This part carries both legs of a toy robot inside its pelvis. Datum: hip axis, on the centreline.

- A 5 mm steel axle lies on the hip axis; a 4 mm steel pin lies parallel, 12 ahead. Both run sideways and must not shift.
- Each leg bears against it 14.2 from the centreline; round the pin the thighs leave 15.
- Leg stops push the pin's two ends with about 20 N, one up, one down.
- The torso's front has 3.2 sockets 7 and 23.6 up, with faces 18.1 ahead. Its back has sockets of 3.15 at hip height and 4.15 at 23.6 up, with faces 20.1 behind, 2.7 deep.
- A rocker, bore 4.5, 5 thick, turns on a fore-and-aft axis at hip height, centred 12 behind.
- A battery's rear face is 18.6 ahead, from 29 to 54 up; keep it from falling back.
- Circuit-board wings, 5.2 apart, stand 16 to 18 behind, 20 to 28 up.

Yearly need: 100,000.

Axle and pin should go in without machining, so the material must stretch round them. Moulded nylon (PA6) does: the bores are 0.1 mm under size, a strain of 2 to 2.5 %. They grip only for 6 mm either side of the middle and are relieved beyond, which shortens the press. The core pins meet in the middle.

The body is a 2.6 mm web on the centreline, thin enough to pass between the board's wings. The axle's hub ends 13.95 mm out, 0.25 mm short of each leg; the pin's hub ends at 13 mm. The stops twist these hubs against each other, so ribs above and below tie them on both sides.

Two 3 mm pegs enter the front. Two 4.3 mm stems reach back and step down to 3 and 4 mm pegs; the lower stem is the rocker's pivot. An upstand 12 mm wide stands 1.4 mm behind the battery.

CAD program (FreeCAD, mm):

```python
"""Hip frame. Axle and rod pin are pressed into its two bores, as moulded. The origin lies 153 below the hip axis, on the centreline; ahead is -y, up is +z."""

import math
import FreeCAD as App
import Part
from FreeCAD import Vector

TAPER = math.tan(math.radians(0.75))  # draft of bosses, ribs and bores
RUN = 0.25  # play of a running moulding
PEG_D = 3
LEG_X = 42  # seam of leg and foot
HIP = (0, 153)  # y, z
ROD_OFFSET = -12  # the rod pin lies ahead of the hip axis
ROD_HEAD = (HIP[0] + ROD_OFFSET, HIP[1])
HIP_AXLE_D = 5
HIP_FACE = 27.8
ROD_PIN_D = 4
FRAME_HUB, FRAME_HUB_WALL = LEG_X - HIP_FACE - RUN, 1.6
FRAME_T, FRAME_PEG_Z, FRAME_FRONT, FRAME_BACK = 2.6, (160, 176.6), -18, 20
FRAME_PIN_HUB, FRAME_RIBS = 13, (1.5, 3.3)
FRAME_PRESS, FRAME_SEAT, BORE_LEAD = 0.1, 6, 0.5  # each bore grips for this far on either side of the middle, and is relieved beyond
CELL_GUARD = (6, -17.2, 197)  # half width, face and top of the frame's upstand behind the cell
ROCKER_PIVOT_D = 4.3
BACK_PEGS = ((HIP[1], PEG_D), (FRAME_PEG_Z[1], 4))  # z and diameter; the upper one takes the legs' torque at their stops


def spot_on(axis, at, level):
    """The point at a level along "x" or "y"; at is (y, z) or (x, z)."""
    return Vector(level, *at) if axis == "x" else Vector(at[0], level, at[1])


def outlined(points):
    """A closed wire."""
    return Part.makePolygon([*points, points[0]])


def prism(axis, outline, start, end):
    """A polygon drawn from start to end along "x" or "y"."""
    wire = outlined([spot_on(axis, p, start) for p in outline])
    return Part.Face(wire).extrude(spot_on(axis, (0, 0), end - start))


def turned(axis, at, profile):
    """A round solid about "x" or "y" through at; the profile is (diameter, level)."""
    outline = [(0, profile[0][1]), *profile, (0, profile[-1][1])]
    wire = outlined([spot_on(axis, (at[0] + d / 2, at[1]), level) for d, level in outline])
    solid = Part.Face(wire).revolve(spot_on(axis, at, 0), spot_on(axis, (0, 0), 1), 360)
    if solid.Volume < 0:
        solid.reverse()
    return solid


def box(u, v):
    """The outline of a rectangle, from (low, high) pairs."""
    return [(u[0], v[0]), (u[1], v[0]), (u[1], v[1]), (u[0], v[1])]


def rib(axis, u, v, tip, root):
    """A drafted rib, whose size is given at its tip."""
    u, v = sorted(u), sorted(v)
    grow = TAPER * abs(root - tip)
    ends = (box(u, v), tip), (box((u[0] - grow, u[1] + grow), (v[0] - grow, v[1] + grow)), root)
    wires = [outlined([spot_on(axis, p, level) for p in points]) for points, level in ends]
    return Part.makeLoft(wires, True, True)


half = FRAME_T / 2
low, high = FRAME_PEG_Z
web = [(FRAME_FRONT, HIP[1] - 1), (-14, HIP[1] - 5), (0, HIP[1] - 5.8), (3.6, HIP[1] - 5), (6, HIP[1]), (6, high - 14), (FRAME_BACK - 1.4, high - 2.6), (FRAME_BACK - 1.4, high + 2.6), (FRAME_FRONT, high + 2.6)]
frame = prism("x", web, -half, half)
parts = []
for at, d, end in ((HIP, HIP_AXLE_D, FRAME_HUB), (ROD_HEAD, ROD_PIN_D, FRAME_PIN_HUB)):
    hub = d + 2 * FRAME_HUB_WALL
    parts.append(turned("x", at, [(hub, -end), (hub + 2 * TAPER * end, 0), (hub, end)]))
for up in (1, -1):  # tie the hubs, which the leg's stop twists against each other
    parts += [rib("x", (ROD_HEAD[0], HIP[0]), [HIP[1] + z * up for z in FRAME_RIBS], (FRAME_PIN_HUB - 0.6) * way, 0) for way in (1, -1)]
wide, face, top = CELL_GUARD
parts.append(prism("x", [(face + 0.6, high), (face + 12, high), (face + 3, top - 1), (face + 0.6, top - 1)], -half, half))
parts += [rib("x", (face, face + 1.5), (high + 5, top), wide * way, 0) for way in (1, -1)]
parts += [turned("y", (0, z), [
    (PEG_D + 1.2, FRAME_FRONT + 4),
    (PEG_D + 1.2, FRAME_FRONT),
    (PEG_D, FRAME_FRONT),
    (PEG_D, FRAME_FRONT - 4),
    (PEG_D - 0.6, FRAME_FRONT - 4.3),
]) for z in FRAME_PEG_Z]
for z, d in BACK_PEGS:  # the lower one is the rocker's pivot
    parts.append(turned("y", (0, z), [(ROCKER_PIVOT_D, 3), (ROCKER_PIVOT_D, FRAME_BACK - 1.2), (d, FRAME_BACK - 0.6), (d, FRAME_BACK + 2.4), (d - 0.6, FRAME_BACK + 2.7)]))
frame = frame.multiFuse(parts).removeSplitter()
for at, d, end in ((HIP, HIP_AXLE_D, FRAME_HUB), (ROD_HEAD, ROD_PIN_D, FRAME_PIN_HUB)):
    bore = [(d - FRAME_PRESS, FRAME_SEAT), (d + 2 * RUN, FRAME_SEAT + BORE_LEAD), (d + 2 * RUN + 2 * TAPER * (end - FRAME_SEAT), end + 0.1)]
    frame = frame.cut(turned("x", at, [*((across, -x) for across, x in bore[::-1]), *bore]))

result = frame.removeSplitter()
Part.show(result)
```
